A toroidal steel core, 96 mm in bore, 230 mm outside and 48 mm high, needs an insulating cap on each end before it is wound for 220 V, 9,000 caps a year. Copper wire of 1.35 mm lies over the caps at one turn a degree, in a single layer outside but two layers, 3 mm thick, in the bore, where four posts reach out to a radius of 42.1 mm and must still pass; a brush presses with 5 N on the turns between radii 82.75 and 115.75 mm, so they must lie evenly there and no lower than the crowded turns further in, which stand 2.5 mm over the cap. The winding may reach 85 °C, and the mould opens in one straight pull.

Glass-filled PBT insulates, stays stiff at 85 °C and moulds sharp detail, and at 9,000 a year a tool pays. The cap is a ring with two skirts that reach almost to the core's middle. A pair leaves 0.4 mm between its skirts, so both caps seat on the core and not on each other.

The crown is 2.5 mm thick. Between radii 82.5 and 115 mm it stands 1.5 mm higher. The single layer there stands 1.1 mm out of its grooves, so the track ends 2.6 mm over the crown, just above the crowded turns. The rim is hollow underneath, which keeps the wall even.

Across the rim run 360 grooves, 0.3 mm deep, one for each degree; they hold the pitch while the coil is wound. They open upward, so the tool pulls straight. Past 115 mm the rim slopes down, but the grooves' floors stay level to 115.6 mm, so the turns fall by only 0.05 mm before the brush ends.

The skirts are 1.65 mm thick and lean by 0.35 mm over their height as draft. The bore ends at radius 45.5 mm, and with 3 mm of wire the posts keep 0.4 mm.

CAD program (FreeCAD, mm):

```python
"""End form. Caps one half of the core, whose middle plane is z = 0. Grooves across its rim space the turns under the brush."""

import math

import FreeCAD as App
import Part
from FreeCAD import Vector

TURN_PITCH = 1
CORE_RI, CORE_RO, CORE_H = 48, 115, 48
FORM_WALL, FORM_PLAY, FORM_TAPER, FORM_GAP = 2.5, 0.5, 0.35, 0.4
RIM_R, RIM_RAMP, RIM_H, RIM_FALL = 82.5, 4, 1.5, 1  # the form's raised rim, under the brush track; the grooves run out on its two slopes
RIM_LAND_R = CORE_RO - 1.5  # the rim bears on the core outside this
GROOVE_R, GROOVE_DEPTH = 0.75, 0.3  # a round groove for each turn
OUTER_BUILD = 1.5
COIL_R = CORE_RO + FORM_WALL + OUTER_BUILD


def outline(corners):
    """A closed outline through (u, v) or, where the corner is rounded, (u, v, radius)."""
    points = [Vector(c[0], 0, c[1]) for c in corners]
    bends = []  # the points where the outline enters and leaves each corner, with the middle of its arc between them
    for i, (corner, p) in enumerate(zip(corners, points)):
        if len(corner) == 3:
            radius = corner[2]
            back = (points[i - 1] - p).normalize()
            ahead = (points[(i + 1) % len(points)] - p).normalize()
            half = back.getAngle(ahead) / 2
            reach = radius / math.tan(half)
            middle = p + (back + ahead).normalize() * (radius / math.sin(half) - radius)
            bends.append((p + back * reach, middle, p + ahead * reach))
        else:
            bends.append((p,))
    edges = []
    for i, bend in enumerate(bends):
        edges.append(Part.LineSegment(bends[i - 1][-1], bend[0]).toShape())
        if len(bend) == 3:
            edges.append(Part.Arc(*bend).toShape())
    return Part.Face(Part.Wire(edges))


def form_crown(wall=FORM_WALL):
    """The end form's top, from the outside to the bore."""
    top = CORE_H / 2 + FORM_WALL
    return [(CORE_RO + wall, top + RIM_H - RIM_FALL, 1), (CORE_RO, top + RIM_H), (RIM_R, top + RIM_H), (RIM_R - RIM_RAMP, top, 3), (CORE_RI - wall, top, 1.5)]


r0, r1, tip = CORE_RI - FORM_PLAY, CORE_RO + FORM_PLAY, FORM_GAP / 2
relief = [(r, CORE_H / 2 + z, 1) for r, z in ((RIM_R - RIM_RAMP, 0), (RIM_R, RIM_H), (RIM_LAND_R - RIM_H, RIM_H), (RIM_LAND_R, 0))]  # keeps the wall even
section = [*form_crown(FORM_WALL - FORM_TAPER), (CORE_RI - FORM_WALL, tip), (r0 - FORM_TAPER, tip), (r0, CORE_H / 2, FORM_PLAY), *relief,
           (r1, CORE_H / 2, FORM_PLAY), (r1 + FORM_TAPER, tip), (CORE_RO + FORM_WALL, tip)]
form = outline(section).revolve(Vector(0, 0, 0), Vector(0, 0, 1), 360)

groove = Part.makeCylinder(GROOVE_R, COIL_R - RIM_R + RIM_RAMP,
                           Vector(RIM_R - RIM_RAMP, 0, CORE_H / 2 + FORM_WALL + RIM_H - GROOVE_DEPTH + GROOVE_R), Vector(1, 0, 0))
grooves = [groove.rotated(Vector(0, 0, 0), Vector(0, 0, 1), (i + 0.5) * TURN_PITCH) for i in range(360 // TURN_PITCH)]
form = form.cut(grooves)

result = form
Part.show(result)
```
